Please design the sliding bar that carries the slide holder across a microscope stage: 70 mm of travel, from -43 to +27 mm. Positions are for the bar at zero: x from the stage's middle, y rearward from the channel's front wall, z up from its floor.

The aluminium channel runs the stage's full width, 130 mm, and is 6.4 mm wide to its gib and 5.5 mm deep. An undercut in the front wall, 1.8 mm deep and 3 mm high, must keep the bar from lifting. A steel pinion, 18 teeth of module 0.5, stands at x 55, y -5.5, with teeth from z 0.2 to 2.9. A fixed M3 stop screw at x 30, y 3.2 rises to z 1.3 and must end the travel both ways.

The holder rests at z 5.75 under M3 thumbscrews at x -20 and 46, y 3.2, which reach 4 mm into the bar. The knob's 20 N mm puts 4.4 N on the teeth. Expect ethanol and immersion oil. 2,000 a year.

Over the travel the pinion needs teeth from x = 55 - 27 = 28 to 55 + 43 = 98. The bar therefore runs from -35 to 100.5 and has tooth gaps from 25 to its right-hand end. At the right-hand end of travel 73 mm of it is still in the 130 mm stage. The bar's right-hand end lies in the root of the last gap. With the end at x = 101, that gap would break out through it and leave a sharp sliver there, 0.26 mm thick at its root. Ending at 100.5 leaves no sliver and keeps every whole tooth.

Brass C360 slides well, greased, on aluminium and against a steel pinion. It is milled from bar, then the teeth are cut, and it is blackened against stray light.

The section is a 6.39 mm stem with a foot that reaches 1.6 mm forward into the undercut. The foot does two jobs: it holds the bar down, with 0.025 mm of play above, and its front face carries the rack.

A slot in the underside, 73 mm long and 1.5 mm deep, runs over the 3 mm stop screw and gives exactly 70 mm. The thread at x = 46 lies above this slot and still has 4.25 mm.

The model, in build123d:

```python
"""X bar, in the microscope's coordinates: the channel's front wall is at y = 44, its floor at z = 146.5."""

from math import pi, radians, tan
from build123d import *

CUT = Mode.SUBTRACT
UP = (0, 0, 1)
RIGHT = (1, 0, 0)
FORE = (0, -1, 0)
PLAY = 0.05
FILM = 0.005
MESH = 0.07
MODULE = 0.5
BACKLASH = 0.05
TABLE_Z = 152
X_RANGE = (-43, 27)
X_STOP = 30
POST = (55, 38.5)
X_TEETH = 18
BAR_X, BAR_STEM, BAR_Z, BAR_FOOT = (-35, 100.5), (44, 50.4), (146.5, 149.5), POST[1] + MODULE * (X_TEETH / 2 - 1) - MESH  # ends in the root of the last tooth gap, which leaves no sliver
BAR_Y = sum(BAR_STEM) / 2
HOLDER_Z = TABLE_Z + 0.25
HOLDER_SCREWS = [(-20, BAR_Y), (46, BAR_Y)]


def at(point, way=UP, x=None):
    """A place whose z axis points along way."""
    return Location(Plane(origin=point, x_dir=x, z_dir=way))


def block(x0, x1, y0, y1, z0, z1):
    return Solid.make_box(x1 - x0, y1 - y0, z1 - z0, Plane((x0, y0, z0)))


def rod(d, length, start=(0, 0, 0), way=UP, draft=0):
    """A round bar or hole from start along way; with draft it widens as it goes."""
    plane = Plane(origin=start, z_dir=way)
    return Solid.make_cone(d / 2, d / 2 + length * tan(radians(draft)), length, plane) if draft else Solid.make_cylinder(d / 2, length, plane)


def prism(corners, along):
    return Solid.extrude(Face(Wire.make_polygon(corners)), along)


def rack_gaps(place, first, last):
    """Tooth gaps along x of place, counted from its origin on the pitch line; the teeth point along its z."""
    half = lambda z: (pi * MODULE / 2 + BACKLASH) / 2 + z * tan(radians(20))
    gap = prism([(s * half(z), -8, z) for s, z in ((-1, MODULE + 0.1), (-1, -1.25 * MODULE), (1, -1.25 * MODULE), (1, MODULE + 0.1))], (0, 16, 0))
    return [place * Pos(k * pi * MODULE, 0, 0) * gap for k in range(first, last + 1)]


def stop_slot(centre, travel, turn, z0, z1):
    """The slot in a slide that lets an M3 stop screw at centre pass over its travel."""
    with BuildPart() as part:
        with BuildSketch(Plane((*centre, z0)).rotated((0, 0, turn))):
            with Locations((-sum(travel) / 2, 0)):
                SlotOverall(travel[1] - travel[0] + 3, 3.4)
        extrude(amount=z1 - z0)
    return part.part


X_SLOT_Z = BAR_Z[0] + 1.5
X_RACK = at((POST[0], BAR_FOOT + MODULE, BAR_Z[0]), FORE, RIGHT), -19, 29
teeth = True

with BuildPart() as part:
    add(block(*BAR_X, BAR_FOOT, BAR_Y, BAR_Z[0] + FILM, BAR_Z[1] - PLAY / 2))
    add(block(*BAR_X, BAR_STEM[0] + FILM, BAR_STEM[1] - FILM, BAR_Z[0] + FILM, HOLDER_Z))
    add([stop_slot((X_STOP, BAR_Y), X_RANGE, 0, BAR_Z[0], X_SLOT_Z)] + [rod(3, 9, (x, y, BAR_Z[0])) for x, y in HOLDER_SCREWS], mode=CUT)
    if teeth:
        add(rack_gaps(*X_RACK), mode=CUT)

result = part.part
```
